Two 12 mm hydraulic pipes, 40 mm apart, are held near their ends under a box beam of an underwater vehicle, and this part gives them a seat and takes the M8 screw of the plastic clamp, which stands midway between them. The beam's underside is 20 mm above the tops of the pipes; at the tighter of the two places its edge passes 3 mm outboard of the screw and runs at 30° to the line across the pipes, with the beam lying outboard. The clamp is 20 mm wide along the pipes, its screw reaches 9.5 mm past their tops and is tightened to 3 N m, and two parts a year are needed for use in seawater.

A block that fills the 20 mm between pipes and beam needs no other support, so I cut it from 20 mm plate in 316 and weld it to the beam.

Across the pipes it is 70 mm wide. Their outer sides are 52 mm apart, so both rest fully on it. Inboard of the screw it reaches 10 mm, half the clamp's width.

Outboard it must find the beam. The slanting edge lies 3 mm from the screw at the middle, but 23 mm away at one side of the pad. I take the pad out to 40 mm, which leaves at least 17 mm under the beam across its whole width.

The M8 thread goes right through, so it needs no blind tapping. The screw's 3 N m pulls with about 3 / (0.2 × 0.008) = 1.9 kN, which 9.5 mm of thread bears easily.

The part in CadQuery (millimetres):

```python
"""Twin pad."""

import cadquery as cq

LUG = 20
PIPE_PITCH = 40
PAD_L = 50

pipes = 2

half = pipes * PIPE_PITCH / 2 - 5

result = (
    cq.Workplane("XY")
    .moveTo((PAD_L - LUG) / 2, 0)
    .rect(PAD_L, 2 * half)
    .extrude(LUG)
    .workplane(origin=(0, 0, 0))
    .rarray(PIPE_PITCH, PIPE_PITCH, 1, pipes - 1)
    .circle(8 / 2)
    .cutThruAll()
)
```
